Design the large wheel of a spur gear stage that drives a robot's forearm roll. It turns a hollow reducer's input.

- Ratio 5:1. The motor's pinion has 22 teeth of module 2, 20° pressure angle, 132 mm from the wheel's axis.
- Motor torque: 14.3 N m rated, 43 N m peak, reversing. The wheel turns at up to 600 rpm.
- Datum: the end face of the reducer's input. It has an Ø72 pilot 6 mm high and six M6 threads on Ø94.
- An Ø60 cable sleeve, which turns with the forearm, passes through the middle.
- The closed, greased chamber is Ø298 and leaves 31 mm from the datum to its end wall.
- It must last the robot's life without adjustment. One per robot, 150 a year.

Ratio and centre distance give 110 teeth of module 2. At peak the wheel carries 43 × 5 = 215 N m, which is 1.95 kN at the teeth. Over 22 mm of face width that is about 100 MPa of tooth bending. Wear under reversing load matters more, so the steel is 16MnCr5: turned, hobbed and case-hardened, with the bore ground afterwards to run true on its pilot.

The teeth need 22 mm of width but the middle doesn't. A 12 mm web joins the bore to a rim that is 11.5 mm thick under the tooth roots. The recess saves turning mass and takes the screw heads, which end 4 mm below the rim. The wheel leaves 9 mm to the chamber's end wall.

Six M6 screws hold by friction 6 × 14 kN × 0.15 × 0.047 m = 590 N m, nearly three times the peak, so no key is needed.

The model, in CadQuery:

```python
"""J4 centre gear."""

import math
import cadquery as cq

LEAD = 1  # lead-in of bores and spigots
module, wheel, width = 2, 110, 22
bore_r, bolt_r, screw, web, rim_r = 36, 47, 6, 12, 96
corner_r = 3


def polar(radius, angle):
    return radius * math.cos(math.radians(angle)), radius * math.sin(math.radians(angle))


CLEAR = {3: 3.4, 4: 4.5, 5: 5.5, 6: 6.6, 8: 9, 10: 11, 12: 13.5, 16: 17.5, 24: 25}

BACKLASH = 0.05  # of the module, off each tooth


def gear_outline(module, teeth):
    """Involute teeth of 20 degrees, one of them on the plane's x axis."""
    pitch_r, pressure = module * teeth / 2, math.radians(20)
    base_r, tip_r, root_r = pitch_r * math.cos(pressure), pitch_r + module, pitch_r - 1.25 * module

    def involute(r):
        a = math.acos(min(base_r / r, 1))
        return math.tan(a) - a

    def half(r):
        return math.degrees((math.pi / 2 - BACKLASH) / teeth + involute(pitch_r) - involute(r))

    start = max(base_r, root_r + 0.3 * module)
    flank = [(start + (tip_r - start) * f, half(start + (tip_r - start) * f)) for f in (0, 0.15, 0.4, 0.7, 1)]
    foot = half(start) + math.degrees(0.28 * module / root_r)
    side = [(root_r, foot), (root_r + 0.15 * module, half(start) + (foot - half(start)) / 4)] + flank
    step = 360 / teeth

    outline = cq.Workplane("XY").moveTo(*polar(root_r, -foot))
    for k in range(teeth):
        mid = k * step
        outline = (
            outline
            .spline([polar(r, mid - a) for r, a in side[1:]], includeCurrent=True)
            .threePointArc(polar(tip_r, mid), polar(tip_r, mid + flank[-1][1]))
            .spline([polar(r, mid + a) for r, a in side[-2::-1]], includeCurrent=True)
            .threePointArc(polar(root_r, mid + step / 2), polar(root_r, mid + step - foot))
        )
    return outline.close()


# bore with its lead-in, and the recess above the web
recess = (
    cq.Workplane("XZ")
    .moveTo(0, 0)
    .lineTo(bore_r + LEAD, 0)
    .lineTo(bore_r, LEAD)
    .lineTo(bore_r, web)
    .lineTo(rim_r - corner_r, web)
    .tangentArcPoint((rim_r, web + corner_r), relative=False)
    .lineTo(rim_r, width)
    .lineTo(0, width)
    .close()
    .revolve(360, (0, 0), (0, 1))
)

screws = (
    cq.Workplane("XY")
    .polarArray(bolt_r, 0, 360, 6)
    .circle(CLEAR[screw] / 2)
    .extrude(web)
)

gear = gear_outline(module, wheel).extrude(width).cut(recess).cut(screws)

result = gear
```
